- Ties four posts of a delivery robot at z = 1,042 mm. Carries a handrail, screen bracket and small figure.
- Coordinates (x, y) from the drive axle's middle; y to the rear.
- Posts 40 × 20 mm at (±70, −168), (±70, 180), with M6 threads at x ±57.5 and ±82.5.
- Rail below: M5 threads at x ±65, ±96; y −186.5, 161.5.
- Screen bracket below: M4 screws from underneath at (±36, −182), (±36, −160).
- Ceiling studs, M4, from below: (±95, ±125).
- Figure above: M4 screws from below at (±33, −33), (±33, −5); 22 mm cable grommet at (0, −56).
- Button nuts, 25 mm at (0, 182) and 21 mm at (−65, 115), pass through.
- A flat cover lies directly on top.
- Room under the covers, at the plate's top face: x ±111.5, y −195 to 203.5.
- Loads: 200 N down on the rail at x = 200; 50 N push along y, posts 731 mm long.
- 150 a year.

Everything here meets at one level, so a flat plate with holes is enough: 222 × 397 mm, laser cut, then tapped and countersunk in a jig.

A 50 N push puts 50 / 4 × 731 / 2 = 4.6 N m into each post's top, 9.1 N m for a pair. Across the rear pair, holes and countersinks leave about 136 mm of width. At 6 mm thick that gives 11 MPa; aluminium 6061-T6 yields at about 240 MPa. Steel would also do, but it weighs about 4 kg against 1.4 kg, and this is the top of a tall robot.

The cover rests on the plate, so the M6 and M5 screws are countersunk flush. Items screwed from below get M4 threads in the plate, or clearance holes where the thread is in the figure.

The outer rail screws lie about 10 mm from the posts' corners, but a lean on the rail levers on them. If one arm of the rail takes all 200 N, its outer screw pulls down with 200 × (200 − 65) / (96 − 65) = 870 N, and the plate is pushed up with 670 N at the inner one, 18.5 mm from the line of the post's screws. That is 12.4 N m. Even if only the 40 mm over the post carried it, less two countersinks, it would be 157 MPa, still below yield. Two 32 mm holes leave room round the button nuts.

CAD program (build123d, mm):

```python
"""Top plate. x and y start at the drive axle's middle; z = 0 is the plate's underside, 1,042 mm above the floor."""

from build123d import *

SIDES = (1, -1)  # left, right
CUT = Mode.SUBTRACT
CLEARANCE = {2: 2.4, 3: 3.4, 4: 4.5, 5: 5.5, 6: 6.6}  # ISO 273 medium
SUNK_D = {3: 6.7, 5: 11.2, 6: 13.4}  # countersinks for ISO 10642
LEAD_HOLE_D = 22
PLATE_T = 6
POST_D = 20
PORT_X = 12.5
POST_X = 70
POST_Y = (-168, 180)
POSTS = [(s * POST_X, y) for y in POST_Y for s in SIDES]
PORTS = [(x + s * PORT_X, y) for x, y in POSTS for s in SIDES]
COLUMN_X = 120
COVER_Y = -195
REAR_Y = 211
RAIL_D = 16
RAIL_HOLE_X = (65, 96)
RAIL_Y = [y - (POST_D + RAIL_D) / 2 - 0.5 for y in POST_Y]
RAIL_HOLES = [(s * x, y) for s in SIDES for y in RAIL_Y for x in RAIL_HOLE_X]
CEILING_HOLES = [(s * 95, y) for s in SIDES for y in (-125, 125)]
STOP_Y = 182
STOP_NUT_ROOM = 32
RELEASE_AT = (-65, 115)
HANGER_HOLES = [(s * 36, y) for s in SIDES for y in (-182, -160)]
FIGURE_Y = -25
FRAME_HOLES = [(s * 33, y) for s in SIDES for y in (-8, 20)]
FIGURE_LEAD_Y = -31


def discs(d, points, mode=CUT):
    with Locations(*points):
        Circle(d / 2, mode=mode)


def turned(*profile):
    """A solid of revolution about z, from (radius, z) corners."""
    with BuildPart() as part:
        with BuildSketch(Plane.XZ):
            Polygon(*profile, align=None)
        revolve(axis=Axis.Z)
    return part.part


def tray_plan(x, y, radii, inset=0):
    """A rectangle with one radius at the front corners and another at the back."""
    with BuildSketch() as plan:
        with Locations((0, sum(y) / 2)):
            Rectangle(2 * (x - inset), y[1] - y[0] - 2 * inset)
        for end, r in zip((0, -1), radii):
            fillet(plan.vertices().group_by(Axis.Y)[end], r - inset)
    return plan.sketch


def pierce(openings, plane, reach):
    """Cuts round holes and slots (u, v, size along u, size along v) through the piece being built."""
    with BuildSketch(plane) as sketch:
        for u, v, along_u, along_v in openings:
            with Locations((u, v)):
                if along_u == along_v:
                    Circle(along_u / 2)
                else:
                    SlotOverall(max(along_u, along_v), min(along_u, along_v), rotation=0 if along_u > along_v else 90)
    extrude(sketch.sketch, reach, both=True, mode=CUT)


def holes(d, points):
    return [(u, v, d, d) for u, v in points]


def countersinks(m, points, z):
    for x, y in points:
        add(Pos(x, y, z) * turned((0, 0), (SUNK_D[m] / 2, 0), (0, -SUNK_D[m] / 2)), mode=CUT)


def on_figure(points):
    return [(x, y + FIGURE_Y) for x, y in points]


FIGURE_SCREWS = on_figure(FRAME_HOLES)
TOP_THREADS, TOP_SUNK = {4: CEILING_HOLES + HANGER_HOLES}, {6: PORTS, 5: RAIL_HOLES}
FIGURE_OPENINGS = holes(LEAD_HOLE_D, on_figure([(0, FIGURE_LEAD_Y)])) + holes(CLEARANCE[4], FIGURE_SCREWS)

with BuildPart() as part:
    with BuildSketch():
        add(tray_plan(COLUMN_X - 9, (COVER_Y + 1, REAR_Y - 8), (5, 8)))
        discs(STOP_NUT_ROOM, [(0, STOP_Y), RELEASE_AT])
        for m, points in TOP_THREADS.items():
            discs(m, points)
    extrude(amount=PLATE_T)
    pierce(FIGURE_OPENINGS, Plane.XY, PLATE_T)
    for m, points in TOP_SUNK.items():
        pierce(holes(CLEARANCE[m], points), Plane.XY, PLATE_T)
        countersinks(m, points, PLATE_T)

result = part.part
```
